A training glove's air hose, 6 mm outside with a 3 mm bore, must connect to its pump box by hand with a quarter turn and stay put when the hose is tugged. Measured outward from the socket's floor, the socket has a 6.0 mm bore up to 5.6 mm, with a foam washer 2 mm thick on the floor; the inner seat of the box's wall lies at 7.9 mm and its outside at 10.3 mm, with an opening 6.6 mm round and a slot of 2.6 x 10.6 mm across it, and a bead 0.3 mm high marks the locked position. Air runs at -40 to 100 kPa, a bought O-ring of 3.5 x 1.5 mm is to seal it, and 20,000 are needed a year.

To lock behind the wall, the plug has two lugs, 9.6 mm across and 2 mm wide, that pass the slot and turn. They are 1.6 mm thick and rest against the seat at 7.9 mm. The nose then sits 1.5 mm off the floor and squeezes the foam by a quarter, which presses the lugs against the seat, so that one of them clicks over the bead.

The nose is 5.8 mm across. Its groove has a 3.7 mm root, so the 1.5 mm cord is squeezed into 1.15 mm, by about 23%. At 100 kPa the air pushes out with 0.1 x 28 = 2.8 N, which the lugs carry easily.

Outside the wall is a ribbed grip, 8.6 mm across and 10 mm long. The barb behind it has two ridges, 4.2 mm across, since this hose gets pulled.

Acetal slides well and takes repeated clicks. It is moulded with the parting through the axis, and two pins meet in the bore.

CAD program (build123d, mm):

```python
"""Hose plug. A quarter turn locks its two lugs behind the shell's wall. A foam cushion under its nose springs it over the detent.
The origin is in the middle of the nose's end, 1.5 mm outward from the socket's floor when locked, and y points outward"""

from build123d import *

TUBE_BORE = 2.5
HOSE_BORE = 3
BARB_RIDGE, BARB_SHANK, BARB_TIP = 1.2, 0.8, 0.4  # across, over the tube's bore
BARB_L, BARB_PITCH, AIR_BORE = 4.5, 3.5, 1.4  # tubes that may get pulled have two ridges on each barb
LONG_BARB_L = BARB_L + BARB_PITCH
SEAL_W = 1.9
SOCKET_BORE = 6
PLUG_NOSE = 9.6
GRIP_D = 8.6
GRIP_L = 10
PLUG_SEAL_Y, BAYONET_Y, BAYONET_L, BAYONET_W, BAYONET_D = 2.2, 4.8, 1.6, 2, 9.6


def turned(profile, axis=Axis.Z):
    """A solid of revolution from (radius, height) corners; about Y the height runs along y."""
    with BuildPart() as part:
        with BuildSketch(Plane.XZ if axis == Axis.Z else Plane.XY):
            Polygon(*profile, align=None)
        revolve(axis=axis)
    return part.part


def brick(x0, x1, y0, y1, z0, z1):
    return Solid.make_box(x1 - x0, y1 - y0, z1 - z0, Plane((x0, y0, z0)))


def air_way(a, b, d=AIR_BORE):
    """A bore that is d across at a, and opens toward b with the draft of its core pin."""
    a, b = Vector(a), Vector(b)
    return Solid.make_cone(d / 2, d / 2 + (b - a).length * 0.01, (b - a).length, Plane(a, z_dir=b - a))


def barb(root, along, bore=TUBE_BORE, ridges=1):
    r, shank, tip = ((bore + over) / 2 for over in (BARB_RIDGE, BARB_SHANK, BARB_TIP))
    ends = [BARB_L + k * BARB_PITCH for k in range(ridges)]
    profile = [(0, -1), (shank, -1), *[p for end in ends for p in ((shank, end - 2.6), (r, end - 2.2))], (tip, ends[-1]), (0, ends[-1])]
    return Plane(root, z_dir=along).location * turned(profile)


r, root, seat, end = SOCKET_BORE / 2 - 0.1, 1.85, PLUG_SEAL_Y - SEAL_W / 2, PLUG_NOSE + GRIP_L
profile = [(0, 0), (r - 0.35, 0), (r, 0.4), (r, seat), (root, seat), (root, seat + SEAL_W), (r, seat + SEAL_W), (r, PLUG_NOSE)]
for k in range(3):
    y = PLUG_NOSE + 3.5 * k
    profile += [(GRIP_D / 2, y), (GRIP_D / 2, y + 2.2), (GRIP_D / 2 - 0.8, y + 2.6), (GRIP_D / 2 - 0.8, y + 3)]
with BuildPart() as part:
    add(turned(profile + [(0, end)], Axis.Y))
    add([barb((0, end, 0), (0, 1, 0), HOSE_BORE, ridges=2), brick(-BAYONET_D / 2, BAYONET_D / 2, BAYONET_Y, BAYONET_Y + BAYONET_L, -BAYONET_W / 2, BAYONET_W / 2)])
    add([air_way((0, PLUG_NOSE, 0), (0, y, 0), 1.8) for y in (0, end + LONG_BARB_L)], mode=Mode.SUBTRACT)

result = part.part
```
